- Brings room light from the surface of a camera's head down to a light sensor on a circuit board.
- Datum: the board's face, on the sensor's axis. The pipe must stay at least 1.2 mm off the board to clear the sensor.
- It is held by a black silicone sleeve. The sleeve's bore is 3.4 mm wide up to 2.7 mm from the board, then steps down to 1.4 mm and grips.
- The sleeve ends at the head's surface, which crosses the axis 7.6 mm from the board at a slant of 24°.
- The pipe is pushed into the sleeve from the board's side, at any turn, and must not come out at the front.
- No load but the sleeve's grip; indoor light and dust.
- One per camera, 200,000 a year.

A round pipe needs no orientation, and clear PC moulds well at this size without being brittle. It is 6.3 mm long and ends 1.3 mm from the board, just over the sensor.

The stem is about 1.5 mm thick, 0.1 mm more than the sleeve's hole, so the silicone grips it and closes round it. It tapers slightly toward the tip, which helps it in and gives draft.

A collar, 2.8 mm thick and 1.4 mm long, meets the sleeve's step and stops the pipe from being pushed out at the front. Its wide rear face lies over the sensor. The mould parts at the collar's shoulder and is gated there, so both optical faces stay clean.

The surface slants, so a flat tip would stand out on one side. The tip is crowned instead and falls 0.4 mm to its edge, so it stands out by less than 0.1 mm anywhere.

The model, in OpenSCAD:

```openscad
// Sensor light pipe, from its rear face at z = 0, which lies 1.3 mm off the board, forward to its tip.
//
// SENSOR_PIPE_STEP and PIPE_FOOT count from the head's centre, 17.5 mm behind the board's face.

$fn = 96;

HEAD_R = 27.5;
DRAFT = 0.75;
SENSOR_RISE = 11.2;
SENSOR_PIPE_D = 1.5;
SENSOR_PIPE_STEP = 20.2;
PIPE_COLLAR_D = 2.8;
PIPE_FOOT = 18.8;  // the pipe's rear face, just over the sensor

// On a circle of that radius, the coordinate that goes with the other.
function leg(radius, other) = sqrt(pow(radius, 2) - pow(other, 2));

function slope(length, angle = DRAFT) = length * tan(angle);

// A dome's profile, from its rim up to its top on the axis.
function dome(rim, height, top, steps = 24) =
    let (radius = (pow(rim, 2) + pow(height, 2)) / (2 * height),
         angle = atan2(rim, radius - height))
    [for (i = [0 : steps])
        let (a = angle * (1 - i / steps))
        [radius * sin(a), top - radius * (1 - cos(a))]];

step = SENSOR_PIPE_STEP - PIPE_FOOT;
tip = leg(HEAD_R, SENSOR_RISE) - PIPE_FOOT;
r = SENSOR_PIPE_D / 2;

module pipe() {
    rotate_extrude()
        polygon(concat(
            [[0, 0],
             [PIPE_COLLAR_D / 2 - slope(step, 2), 0],
             [PIPE_COLLAR_D / 2, step],
             [r + 0.04, step]],
            dome(r - 0.01, 0.4, tip)
        ));
}

pipe();
```
